At a robot's elbow the cable harness passes from the outer side of the lower arm to the upper arm. This part is screwed to the upper arm, reaches round the lower arm's head and swings with the joint.

Datum: midway between two M6 threads, 30 mm apart, on a flat pad; "outward" means away from the elbow axis, and the line through the threads is square to it.

- Keep clear of the lower arm. It sweeps the space from 15 to 113 mm above the pad, up to 28 mm outward of the datum.
- First hold: harness axis 71 mm outward and 65 mm above the pad, running square to the pad.
- Second hold: harness axis 25 mm inward and 152 mm above the pad, running toward the elbow axis.
- The bought clamps have an M6 foot screw with a head 6 mm high. Their centres lie 22 mm from the foot at the first hold and 26 mm at the second.
- Load: 15 N at each clamp.
- No edge may chafe the harness. 800 a year.

The two holds lie on different sides of a moving casting, so the part has to hook round it. A strip of 3 mm DC01 sheet does that with three bends: 90° up from the foot, then two of 45° back over the arm. The sloping piece between the last two follows the curve of the harness, where a square corner would stick into it.

The clamp distances fix the faces: the upright at 49 mm outward and the top at 126 mm. Screw heads stand 6 mm inside the sheet, which leaves 12 mm to the swept space at the upright and 4 mm at the top.

The foot is 48 mm wide and narrows to a 16 mm tongue. With both loads pulling outward, the lowest bend sees 15 x 149 + 15 x 62 N mm, or 132 MPa, which the sheet takes. It is laser-cut, bent, tumbled and painted.

CAD program (CadQuery, mm):

```python
"""Elbow guide. A bracket whose tongue is bent back in two steps, so that the harness runs flat along the lower arm, clear of it."""

import math
import cadquery as cq

CLEARANCE = 6.6  # M6
SHEET = 3
BRACKET_HOLD = 65
STAND_OFF = 26
TONGUE = 16
GUIDE_REACH, GUIDE_HEIGHT, GUIDE_BEVEL, GUIDE_TIP = 75, 126, 24, -40  # the elbow guide reaches round the head of the lower arm
BRACKET_SCREWS = [(0, -15), (0, 15)]
LEG = GUIDE_REACH - STAND_OFF


def side(inset):
    """One side of the bent sheet: its points (x, z) and the radius of its bends."""
    leg, top, radius = LEG - inset, GUIDE_HEIGHT - inset, 2 * SHEET - inset
    bevel = GUIDE_BEVEL - inset * (1 - math.tan(math.pi / 8))
    return [(10, inset), (leg, inset), (leg, top - bevel), (leg - bevel, top), (GUIDE_TIP, top)], radius


outer, outer_radius = side(0)
inner, inner_radius = side(SHEET)

tongue = cq.Workplane("XZ").polyline(outer + inner[::-1]).close().extrude(TONGUE / 2, both=True)
for corners, radius in ((outer, outer_radius), (inner, inner_radius)):
    for x, z in corners[1:-1]:
        tongue = tongue.edges("|Y").edges(cq.selectors.NearestToPointSelector((x, 0, z))).fillet(radius)

half = [(-10, -24), (10, -24), (LEG - 14, -TONGUE / 2), (LEG - 2 * SHEET, -TONGUE / 2)]
blank = (
    cq.Workplane("XY")
    .polyline(half + [(x, -y) for x, y in half[::-1]])
    .close()
    .extrude(SHEET)
    .edges("|Z")
    .edges("not >X")
    .fillet(5)
)
screw_holes = cq.Workplane("XY").pushPoints(BRACKET_SCREWS).circle(CLEARANCE / 2).extrude(SHEET)

# Where clamps stand on the bracket
leg_hole = cq.Workplane("YZ", origin=(LEG, 0, BRACKET_HOLD)).circle(CLEARANCE / 2).extrude(-SHEET)
tip_hole = cq.Workplane("XY", origin=(GUIDE_TIP + 15, 0, GUIDE_HEIGHT)).circle(CLEARANCE / 2).extrude(-SHEET)

result = tongue.union(blank).cut(screw_holes).cut(leg_hole).cut(tip_hole)
```
